- Back half of a chromed toy robot's body; 50,000 a year; indoor play, drops from tables.
- Datum: seam x = 0, x rearward; centre y = 0; floor z = 0.
- Front half: bosses at y ±46.4, z 39.4 and y ±31, z 95.5, with spigots 4.9 across, 1 high, cored for 2.6 tapping screws.
- Arm gearbox: four 5.3 mm posts ending at x 41.1, y ±10, z 46.2 and 76; each pulls up to 53 N.
- Arms pivot at x 0, z 69, and pass out sideways beyond y ±34, between z 60 and 84, back to x 10.
- Head deck and dome: rims 85 across, z 103.1 to 106.2; deck keys 3 wide at y ±42.7.
- Floor plate: z 4 to 5.5, reaching x 38.6, y ±44.5; between y 18.4 and 42.6 on each side it reaches x 45.8.
- Wheels: 22 across, axle x 17, y 33 to 40 on each side, with a lip 20 across out to y 41.
- Cable bush: neck 7 across and 2.3 long, inner flange 12, at y -27.5, z 11.6, x 47.5.

The outside must take chrome and the inside must hold six neighbours, so I mould it in ABS and metallise it. Everything draws along x: the shoulder openings run out to the seam, and the neck's ribs release sideways.

The barrel is 46.7 mm in radius with a 1.5 mm wall. Behind it stands a hollow backpack 40 mm wide. The gearbox posts end about 10 mm short of the backpack's rear wall, so a boss with a screw well reaches in to each. Each post enters a socket 1 mm deep, with 1.5 mm of plastic under the screw head. At 53 N, shear round a 4.9 mm head is about 2.3 MPa.

A groove at the collar traps deck and dome together, and notches take the deck's keys. Pairs of ledges hold the floor plate with 0.1 mm play. The bush's notch is open at the bottom, so a soldered cable can slide up into it, and the wall there is thickened to 2.1 mm.

The part in CadQuery (millimetres):

```python
"""Rear shell."""

from math import atan2, cos, degrees, radians, sin, tan
import cadquery as cq

DRAFT = 0.7  # degrees
PLAY = 0.1  # at the spigots and posts, and above and below the floor plate
CLEAR, WELL, BOSS = 2.9, 5.4, 5.4
SPIGOT = 4.9
SPIGOT_H = 1
BARREL_R, BARREL_Z0, BARREL_Z1 = 46.7, 34, 84
SHELL = 1.5
DOME_R = 40
COLLAR_Z = 108.5
FLANGE_R, FLANGE_Z0, FLANGE_Z1, FLANGE_Z2 = 42.5, 103.1, 104.7, 106.2  # deck rim and dome flange
BODY_OUTSIDE = [(38, 25), (38, 29.2), (40.6, 30.7, 0.9), (38.8, 32.2), (BARREL_R, BARREL_Z0, 1.5), (BARREL_R, BARREL_Z1 + 1, 4), (43.5, 88),
                (37.4, 90), (37.4, 90.6), (40.4, 92, 0.8), (38.7, 93.2), (41.8, 94.6, 0.7), (40.2, 95.7), (43, 97, 0.7), (41, 98.4),
                (41, 99.2), (BARREL_R, 102, 2), (BARREL_R, 106.7, 2.2), (DOME_R, COLLAR_Z)]  # waist, barrel, ribbed neck, collar
BODY_INSIDE = [(37.5, 22), (37.5, 25.7), (36.3, 26.9), (36.3, 32.6), (BARREL_R - SHELL, 35.4), (BARREL_R - SHELL, BARREL_Z1), (42.5, 86.5),
               (35.7, 88.8), (35.7, 91.5),
               (39.3, 97), (39.3, FLANGE_Z0 - 0.3), (FLANGE_R + 0.5, FLANGE_Z0), (FLANGE_R + 0.5, FLANGE_Z2), (DOME_R + 0.25, FLANGE_Z2 + 0.25),
               (DOME_R + 0.25, COLLAR_Z + 2)]
BASE_Z0, BASE_Z1, BASE_HALF_L, BASE_HALF_W, BASE_BEVEL = 2.2, 27.4, 40.3, 47, 2.2
TOE_Y0, TOE_Z = 16, 22.8
HEEL_X, HEEL_Y1, HEEL_Z = 47.5, 45, 19.4
WINDOW_Z0, WINDOW_Z1, WINDOW_REAR = 60, 84, 10.5  # shoulder opening
SEAM_ANGLE, SEAM_LEVELS = 42, (52, 79)  # engraved panel lines
PACK_HALF_W, PACK_Z0, PACK_Z1 = 20, 36.6, 85
PACK_CASE_X, PACK_CASE_HALF = 52.6, [(14, 39.5, 2), (14, 53, 2)]
PACK_SIDE = [(47.7, PACK_Z0), (47.7, 53.5), (56.2, 68.2, 1.5), (53, 77, 20), (47.7, PACK_Z1, 2)]
PACK_RIBS, PACK_RIB_X, PACK_RIB_H = (38.6, 44.6, 51), 48.3, 3.4
SIDE_BOSS_Y, SIDE_BOSS_Z, SIDE_BOSS_D, SIDE_BOSS_L = 46.4, 39.4, 8.4, 10
NECK_SCREW_Y, NECK_SCREW_Z = 31, 95.5
SHELL_SEAT = 2.5  # from the seam to the seats of the shell screws; the sockets leave 1.4 under the heads
CASE_WALL = 2.1
BUSH_NECK = 7
BUSH_FLANGE = 12
FLOOR_Z0, FLOOR_Z1, LEDGE, INLET_Y, INLET_Z = 4, 5.5, 2.5, 27.5, 11.6
MIDDLE_LEDGE, OUTER_LEDGE = (7, 13), (36.5, 41.5)  # clear of the cable's inlet
MOUNTS, MOUNT_SEAT = [(y, z) for z in (46.2, 76) for y in (-10, 10)], 42.6
TAPER = tan(radians(DRAFT))


def polar(radius, angle, centre=(0, 0)):
    return centre[0] + radius * cos(radians(angle)), centre[1] + radius * sin(radians(angle))


def bearing(start, end):
    return degrees(atan2(end[1] - start[1], end[0] - start[0]))


def both_sides(half):
    """A whole outline from the half of it that lies on one side of the upright axis."""
    return [*half, *[(-p[0], *p[1:]) for p in half][::-1]]


def outline(workplane, points, inset=0):
    """A closed wire through corners (x, y) or (x, y, radius), drawn in by inset."""
    if sum(a[0] * b[1] - b[0] * a[1] for a, b in zip(points, points[1:] + points[:1])) < 0:
        points = points[::-1]
    corners = []
    for before, here, after in zip(points[-1:] + points[:-1], points, points[1:] + points[:1]):
        arriving, leaving = bearing(before, here), bearing(here, after)
        turn = (leaving - arriving + 180) % 360 - 180
        side = 1 if turn > 0 else -1
        at = polar(inset / cos(radians(turn / 2)), arriving + turn / 2 + 90, here)
        radius = here[2] if len(here) > 2 else 0
        if radius and inset:
            radius = max(radius - inset * side, 0.8)
        if radius:
            length = radius * tan(radians(abs(turn) / 2))
            middle = polar(radius / cos(radians(turn / 2)) - radius, arriving + turn / 2 + 90 * side, at)
            corners.append((polar(-length, arriving, at), middle, polar(length, leaving, at)))
        else:
            corners.append((at, None, at))
    path = workplane.moveTo(*corners[-1][2])
    for start, middle, end in corners:
        path = path.lineTo(*start)
        if middle:
            path = path.threePointArc(middle, end)
    return path.close()


def frame(x0, x1, y0, y1, radius=0):
    return [(x, y, radius) for x, y in ((x0, y0), (x1, y0), (x1, y1), (x0, y1))]


def block(points, start, end, plane="XY", draft=0, inset=0):
    """The outline extruded from one level of a plane to another; with draft it narrows on the way."""
    return outline(cq.Workplane(plane).workplane(offset=start), points, inset).extrude(end - start, taper=draft)


def half_turned(points):
    """The half of a body of revolution about Z that lies at x > 0, from its half section (radius, level)."""
    return outline(cq.Workplane("YZ"), points).revolve(180, (0, 1, 0), (0, 0, 0))


def turned(points, at):
    """A body of revolution along X through (y, z), from its half section (level, radius)."""
    return outline(cq.Workplane("XY", origin=(0, *at)), points).revolve(360, (0, 0, 0), (1, 0, 0))


def post(at, start, end, diameter, draft=DRAFT):
    """A round post, or the pin that cores a hole: of that diameter at its end, and wider toward its start."""
    root = diameter / 2 + abs(end - start) * tan(radians(draft))
    return turned([(start, 0), (start, root), (end, diameter / 2), (end, 0)], at)


def rod(at, start, end, diameter):
    return post(at, start, end, diameter, 0)


def box(x0, x1, y0, y1, z0, z1):
    return cq.Workplane("XY").box(x1 - x0, y1 - y0, z1 - z0, centered=False).translate((x0, y0, z0))


def sideways(points, half_width, inset=0):
    """An outline in x and z, extruded to both sides."""
    return block(points, -half_width, half_width, "XZ", inset=inset)


def pair(y):
    return -y, y


def base(length, inset=0):
    low = -5 if inset else BASE_Z0
    section = both_sides([(BASE_HALF_W, low), (BASE_HALF_W, BASE_Z1 - BASE_BEVEL, 1), (BASE_HALF_W - BASE_BEVEL, BASE_Z1, 1)])
    return block(section, 0, length, "YZ", DRAFT, inset)


def foot(side, inset=0):
    """A heel of the rear shell."""
    low = -5 if inset else BASE_Z0
    side_view = [(HEEL_X, HEEL_Z, 1), (BASE_HALF_L - 2, TOE_Z + 2), (0, TOE_Z + 2)]
    section = [(side * TOE_Y0, low), (side * HEEL_Y1, low), (side * HEEL_Y1, TOE_Z + 0.5, 2.5), (side * TOE_Y0, TOE_Z + 0.5, 2.5)]
    return block(section, 0, HEEL_X + 1, "YZ", DRAFT, inset).intersect(
        sideways([(-5, -9), (HEEL_X, -9), *side_view, (-5, TOE_Z + 2)], 60, inset))


def backpack(inset=0):
    return block(frame(*pair(PACK_HALF_W), PACK_Z0, PACK_Z1, 2), 36, 60, "YZ", 1.5, inset).intersect(
        sideways([(30, PACK_Z0 - 1), (PACK_SIDE[0][0], PACK_Z0 - 1), *PACK_SIDE[1:], (30, PACK_Z1 + 1)], 30, inset))


def pack_case(inset=0):
    """The small case low on the backpack."""
    return block(both_sides(PACK_CASE_HALF), 44, PACK_CASE_X - inset, "YZ", 6, inset)


def shoulder_window():
    return block(frame(-60, 60, WINDOW_Z0, WINDOW_Z1, 1.5), 0, WINDOW_REAR, "YZ", 1).cut(box(-1, 30, -34, 34, 50, 90))


def shell_room():
    """All that the core forms inside a body shell."""
    room = half_turned([(0, BODY_INSIDE[0][1]), *BODY_INSIDE, (0, BODY_INSIDE[-1][1])])
    room = room.union(base(BASE_HALF_L - SHELL, SHELL))
    for side in pair(1):
        room = room.union(foot(side, SHELL))
    return room.union(backpack(SHELL)).union(pack_case(SHELL)).union(shoulder_window())


def shell_skin():
    skin = half_turned([(0, BODY_OUTSIDE[0][1]), *BODY_OUTSIDE, (0, COLLAR_Z)])
    # panel lines round the shoulders
    flanks = block([(0, 0), polar(90, SEAM_ANGLE), (0, 90), (-5, 0), (0, -90), polar(90, -SEAM_ANGLE)], 40, 90)
    for z in SEAM_LEVELS:
        groove = half_turned([(BARREL_R - 0.4, z), (BARREL_R + 0.4, z - 0.8), (BARREL_R + 0.4, z + 0.8)])
        skin = skin.cut(groove.intersect(flanks))
    for angle in pair(SEAM_ANGLE):
        notch = polar(BARREL_R - 0.45, angle)
        skin = skin.cut(block([notch, polar(1.5, angle - 45, notch), polar(1.5, angle + 45, notch)], BARREL_Z0 + 1.5, BARREL_Z1 + 3))
    # base
    skin = skin.union(base(BASE_HALF_L))
    for side in pair(1):
        skin = skin.union(foot(side))
    for y in pair(SIDE_BOSS_Y):
        r = SIDE_BOSS_D / 2
        skin = skin.union(turned([(0, 0), (0, r), (SIDE_BOSS_L, r - 0.2, 0.4), (SIDE_BOSS_L, 0)], (y, SIDE_BOSS_Z)))
    skin = skin.union(backpack()).union(pack_case())
    for z in PACK_RIBS:
        skin = skin.union(block(frame(*pair(PACK_HALF_W + 0.9), z - PACK_RIB_H / 2, z + PACK_RIB_H / 2, 0.8), 39, PACK_RIB_X, "YZ", 1.5))
    return skin


SHELL_SCREWS = [*[(y, SIDE_BOSS_Z) for y in pair(SIDE_BOSS_Y)], *[(y, NECK_SCREW_Z) for y in pair(NECK_SCREW_Y)]]


def shell_wells():
    """Screw wells in the rear shell."""
    return [*[post(at, 40, SHELL_SEAT, WELL) for at in SHELL_SCREWS], *[post(at, 60, MOUNT_SEAT, WELL) for at in MOUNTS]]


def make_rear_shell():
    skin = shell_skin()
    shell = skin.cut(shell_room())
    bosses = [post(at, 30, 0, WELL + 2.8) for at in SHELL_SCREWS]
    bosses += [post(at, 60, MOUNT_SEAT - SHELL - SPIGOT_H, WELL + 2.4) for at in MOUNTS]
    for boss in bosses:
        shell = shell.union(boss.intersect(skin))
    # ledges that trap the floor plate
    for x, (y0, y1) in ((BASE_HALF_L, MIDDLE_LEDGE), (HEEL_X, OUTER_LEDGE)):
        for side in pair(1):
            for levels in ((BASE_Z0 + x * TAPER, FLOOR_Z0 - PLAY), (FLOOR_Z1 + PLAY, FLOOR_Z1 + 1.3)):
                shell = shell.union(box(x - SHELL - LEDGE, x - 1, *sorted((side * y0, side * y1)), *levels))
    for y in pair(FLANGE_R + 0.2):
        shell = shell.cut(box(0, 2.1, y - 1.8, y + 1.8, FLANGE_Z0, FLANGE_Z1))  # keys the deck
    for well in shell_wells():
        shell = shell.cut(well)
    for at in SHELL_SCREWS:
        shell = shell.cut(post(at, 0, SPIGOT_H + PLAY, SPIGOT + PLAY, 5))
        shell = shell.cut(rod(at, 0, SHELL_SEAT + 1, CLEAR))
    for at in MOUNTS:
        shell = shell.cut(rod(at, 30, MOUNT_SEAT - SHELL, BOSS + PLAY))
        shell = shell.cut(rod(at, 30, MOUNT_SEAT + 1, CLEAR))
    # the cable's bush slides up into a notch of the left heel, and the floor plate shuts it in
    shell = shell.union(rod((-INLET_Y, INLET_Z), HEEL_X - 1, HEEL_X - CASE_WALL, BUSH_FLANGE))
    notch = (
        cq.Workplane("YZ", origin=(HEEL_X - 2.5, -INLET_Y, 0))
        .slot2D(2 * INLET_Z + BUSH_NECK, BUSH_NECK, 90)
        .extrude(2.8)
    )
    return shell.cut(notch)


result = make_rear_shell()
```
